A small housing on the deck of an underwater drone carries the tether's socket and leads the water smoothly over it; 3,000 are needed a year, for fresh and salt water. Measured from the middle of its rear foot, x forward and z up from a flat deck pad 4 mm thick, the pad has 3.2 mm screw holes at (7, ±10.1) and (23, ±7) and a 16 x 11 mm opening at x = 34 for the lead. The socket has an M12 x 1 tail 8.5 mm long, a flange 17 mm across flats and a nut 14 mm across flats that nobody can hold once the lead is in; its mating plug is 23 mm across and ends 44 mm from the flange's seat, must clear the deck behind, and may be jerked upward at its end with 115 N.

The jerk sets the structure. 115 N at the plug's end, about 92 mm from the front toe, puts some 80 N on each rear screw, so four posts are tied to the side walls and take thread-forming screws from under the deck.

The body is half a bullet, 54 mm long, in injection-moulded PC-ABS. Its walls are 2 mm, but the rear wall is 3.5 mm because it carries the socket. That wall leans forward by 17 degrees, so the plug points up and away from the deck. With the socket 14 mm up the wall, the coupling ring clears the pad by nearly 4 mm.

The rear posts have a second job. Beside the nut their inner sides stand about 7.2 mm from the centreline, just outside the nut's flats, and stop it turning while the socket is screwed in.

The mould parts at the foot. The 12.2 mm socket hole lies across that direction, so it is drilled in a jig, which saves a slide.

A 4 mm hole in the roof lets the air out. The body floods from below, and without the hole some 8 ml of air would stay under its roof: 8 g of lift on top of the drone's own 40 g, and nearly all of it lost by 100 m depth. The hole is on the centreline at x = 14, just ahead of the rear wall's top, where the room inside is highest. It lies along the mould's opening direction, so a plain pin forms it.

The part in CadQuery (millimetres):

```python
"""Fairing. Its rear screw posts keep the socket's nut from turning."""

import math
import cadquery as cq

PILOT_D = 2.3
DRAFT = 0.6
FAIRING = ((-3, 13.6, 29.5), (8, 13.5, 28.5), (19, 12.9, 25), (30, 11.3, 19), (41, 8.4, 11.5), (49, 5, 5), (54, 1.5, 1.2))
FAIRING_WALL, FAIRING_BACK, FAIRING_LEAN, FAIRING_EDGE = 2, 3.5, 17, 1.5
SOCKET_UP = 14
SOCKET_THREAD = 12
FAIRING_SCREWS = ((7, 10.1), (23, 7))
VENT_X, VENT_D = 14, 4  # lets the air out from under the roof


def pairs(places):
    """Each place on the port side and on the starboard side."""
    return [(x, side * y, *rest) for x, y, *rest in places for side in (1, -1)]


def turned(*outline):
    """A solid of revolution about z through (radius, z) corners."""
    return cq.Workplane("XZ").polyline(outline).close().revolve(360, (0, 0), (0, 1))


def peg(x, y, d, tip, root):
    """A drafted round boss or core pin along z, d across at its tip."""
    grow = abs(root - tip) * math.tan(math.radians(DRAFT))
    return turned((0, tip), (d / 2, tip), (d / 2 + grow, root), (0, root)).translate((x, y, 0))


def fin(x0, x1, y0, y1, tip, root):
    """A drafted rib or slot along z that covers that rectangle at its tip."""
    return (
        cq.Workplane("XY", origin=((x0 + x1) / 2, (y0 + y1) / 2, tip))
        .rect(abs(x1 - x0), abs(y1 - y0))
        .extrude(root - tip, taper=-DRAFT)
    )


def arches(wall=0):
    """The fairing's body, or the room in it."""
    def arch(x, half, high):
        curve = cq.Edge.makeBezier([
            cq.Vector(x, half * u, high * v - (wall > 0))
            for u, v in ((1, 0), (0.97, 0.8), (0.9, 1.2), (-0.9, 1.2), (-0.97, 0.8), (-1, 0))
        ])
        return cq.Wire.assembleEdges([curve, cq.Edge.makeLine(curve.endPoint(), curve.startPoint())])

    rows = [(x - wall * k / 10, half - wall, high - wall + 1) for k, (x, half, high) in enumerate(FAIRING[:-1])] if wall else FAIRING
    back = (
        cq.Workplane("XY")
        .box(40, 60, 80, centered=False)
        .translate((FAIRING_BACK * (wall > 0) - 40, -30, -20))
        .rotate((0, 0, 0), (0, 1, 0), FAIRING_LEAN)
    )
    return cq.Workplane(obj=cq.Solid.makeLoft([arch(*row) for row in rows])).cut(back)


fairing = arches().faces("<X").edges("not <Z").fillet(FAIRING_EDGE)
fairing = fairing.cut(arches(FAIRING_WALL))

room = arches(FAIRING_WALL / 2)
for x, y in pairs(FAIRING_SCREWS):
    post = peg(x, y, 5.6, 0, 30).union(fin(x - 2.5, x + 2.5, y, 2 * y, 0, 30))
    fairing = fairing.union(room.intersect(post))
for x, y in pairs(FAIRING_SCREWS):
    fairing = fairing.cut(peg(x, y, PILOT_D - 0.1, 10, -1))
fairing = fairing.cut(peg(VENT_X, 0, VENT_D, 22, 30))

# the socket's hole, square to the fairing's back
socket = (
    cq.Workplane("YZ", origin=(0, 0, SOCKET_UP))
    .circle(SOCKET_THREAD / 2 + 0.1)
    .extrude(FAIRING_BACK + 0.5, both=True)
    .rotate((0, 0, 0), (0, 1, 0), FAIRING_LEAN)
)

result = fairing.cut(socket)
```
